Four cables, in a bundle 18 mm across, run through a hollow shaft that spins at up to 1850 rpm in a robot's elbow. Something fixed has to stand between them and the shaft. The shaft's bore is 36 mm. Its rear end lies 0.5 mm inside the rear face of a bearing housing, and its front end 127 mm ahead of that face. The housing is 92 mm across, with a 60 mm mouth that holds a shaft seal, and has four M4 threads on a 74 mm circle. The cables twist by 150° either way, and the piece goes in from the rear. Plan for 150 a year.

Cables twist against the inside and the shaft spins close to the outside, so the tube is acetal: it slides easily, doesn't wear the cable jackets and does no harm if the shaft brushes it.

It is 34 mm outside, which leaves 1 mm all round in the shaft, and 28 mm inside, which leaves the bundle 10 mm of play. The 3 mm wall reaches 127 mm forward, flush with the shaft's end, so no cable meets a spinning edge.

A flange 84 mm across and 5 mm thick covers the seal's mouth and takes four M4 screws. Tube and flange are turned in one piece, held by the tailstock because the tube is long and limp. Its edges are broken by 0.5 mm where the cables pass.

CAD program (build123d, mm):

```python
"""Forearm tube. Z runs forward along the shaft; the bearing housing's rear face, on which the flange sits, is at z = -8."""

import math
from typing import NamedTuple
from build123d import *

BREAK = 0.5  # chamfer on turned and dressed edges
PITCH = {3: 0.5, 4: 0.7, 5: 0.8, 6: 1, 8: 1.25, 10: 1.5, 12: 1.75, 20: 2.5}
CLEARANCE = {3: 3.4, 4: 4.5, 5: 5.5, 6: 6.6, 8: 9, 10: 11, 12: 13.5}
COUNTERBORE = {4: 8, 5: 10, 6: 11, 8: 15, 10: 22, 12: 20}  # that for M10 takes a washer
DRILL_POINT = 140
WAYS = {"+X": (1, 0, 0), "-X": (-1, 0, 0), "+Y": (0, 1, 0), "-Y": (0, -1, 0), "+Z": (0, 0, 1), "-Z": (0, 0, -1)}


class Holes(NamedTuple):
    """Holes that start on the face at level, which looks along way. kind: tap, clear, ream or plain; sink: a counterbore that high above the face; fine: a pitch that isn't the coarse one."""
    kind: str
    size: float
    way: str
    level: float
    spots: list
    depth: float
    through: bool = True
    sink: float = 0
    fine: float = 0

    @property
    def pitch(self):
        return self.fine or PITCH[self.size]


class Round(NamedTuple):
    """A turned piece along Z from start: (diameter, up to which z) outside and inside; a bore of 0 is solid."""
    start: float
    outside: list
    inside: list


def ring(pcd, count, start=0.0, at=(0, 0)):
    return [polar(pcd / 2, start + 360 * k / count, at) for k in range(count)]


def polar(r, angle, at=(0, 0)):
    return at[0] + r * math.cos(math.radians(angle)), at[1] + r * math.sin(math.radians(angle))


WAVE = {40: (170, 30, 140, 53, 156, 122), 32: (142, 26, 116, 44, 130, 100), 25: (110, 22, 89, 34, 100, 77)}
HOLLOW_BORE = 36
WAVE_NOSE = -10
ELBOW_FRONT = 152
R4_SEAT = 208
R4_FACE = R4_SEAT + WAVE[40][3]
HOUSING_REAR = -8
TUBE_4 = Round(HOUSING_REAR - 5, [(84, HOUSING_REAR), (HOLLOW_BORE - 2, R4_FACE - WAVE_NOSE - ELBOW_FRONT)], [(28, R4_FACE - WAVE_NOSE - ELBOW_FRONT)])
TUBE_4_HOLES = Holes("clear", 4, "-Z", TUBE_4.start, ring(74, 4), 5)


def point(axis, level, at=(0, 0)):
    """The point at level along axis; at gives its other two coordinates, in the order X, Y, Z."""
    return Vector({"X": (level, *at), "Y": (at[0], level, at[1]), "Z": (*at, level)}[axis])


def face_at(way, level, at=(0, 0)):
    return Plane(point(way[1], level, at), x_dir=(0, 1, 0) if way[1] == "X" else (1, 0, 0), z_dir=WAYS[way])


def turned(profile, axis="Z", at=(0, 0), mode=Mode.ADD):
    """Revolves the polygon of (radius, level) about axis; a third number rounds that corner."""
    plane = face_at("+" + axis, 0, at)
    with BuildSketch(Plane(plane.origin, x_dir=plane.x_dir, z_dir=-plane.y_dir)) as section_:
        Polygon(*(corner_[:2] for corner_ in profile), align=None)
        for r, level, round_ in (corner_ for corner_ in profile if len(corner_) == 3):
            fillet(section_.vertices().sort_by_distance((r, level))[0], round_)
    return revolve(section_.sketch, Axis(plane.origin, plane.z_dir), mode=mode)


def steps(piece, side):
    """One side of a turned piece as (radius, z), rising in z, with its edges broken. side: 1 outside, -1 inside."""
    rows = piece.outside if side > 0 else piece.inside
    line, z = [], piece.start
    for k, (d, end) in enumerate(rows):
        for level, inward, neighbour in ((z, 1, k - 1), (end, -1, k + 1)):
            exposed = d > 0 and (not 0 <= neighbour < len(rows) or side * (d - rows[neighbour][0]) > 2 * BREAK)
            line += [(d / 2 - side * BREAK, level), (d / 2, level + inward * BREAK)][::inward] if exposed else [(d / 2, level)]
        z = end
    return line


def turn(piece):
    return turned(steps(piece, 1) + steps(piece, -1)[::-1])


def drill_sizes(holes):
    """The drill's diameter and how deep its full diameter goes."""
    if holes.kind == "tap":
        return round(holes.size - holes.pitch + 0.01, 1), holes.depth + (0 if holes.through else 2 * holes.pitch)
    if holes.kind == "ream":
        return round(holes.size - 0.2, 1) if holes.size < 13 else round(holes.size) - 0.5, holes.depth + (0 if holes.through else 1)
    return CLEARANCE[holes.size] if holes.kind == "clear" else holes.size, holes.depth


def drill(*patterns):
    for holes in patterns:
        d, deep = drill_sizes(holes)
        r = max(d, holes.size) / 2
        line = [(COUNTERBORE[holes.size] / 2, holes.sink), (COUNTERBORE[holes.size] / 2, 0), (r, 0)] if holes.sink else [(r, 0)]
        line = [(0, line[0][1]), *line, (r, -holes.depth)]
        if holes.through:
            line.append((0, -holes.depth))
        else:
            line += [(d / 2, -holes.depth), (d / 2, -deep), (0, -deep - d / 2 / math.tan(math.radians(DRILL_POINT / 2)))]
        with BuildPart() as tool:
            turned(line)
        with Locations(*(face_at(holes.way, holes.level, spot) for spot in holes.spots)):
            add(tool.part, mode=Mode.SUBTRACT)


with BuildPart() as tube:
    turn(TUBE_4)
    drill(TUBE_4_HOLES)

result = tube.part
```
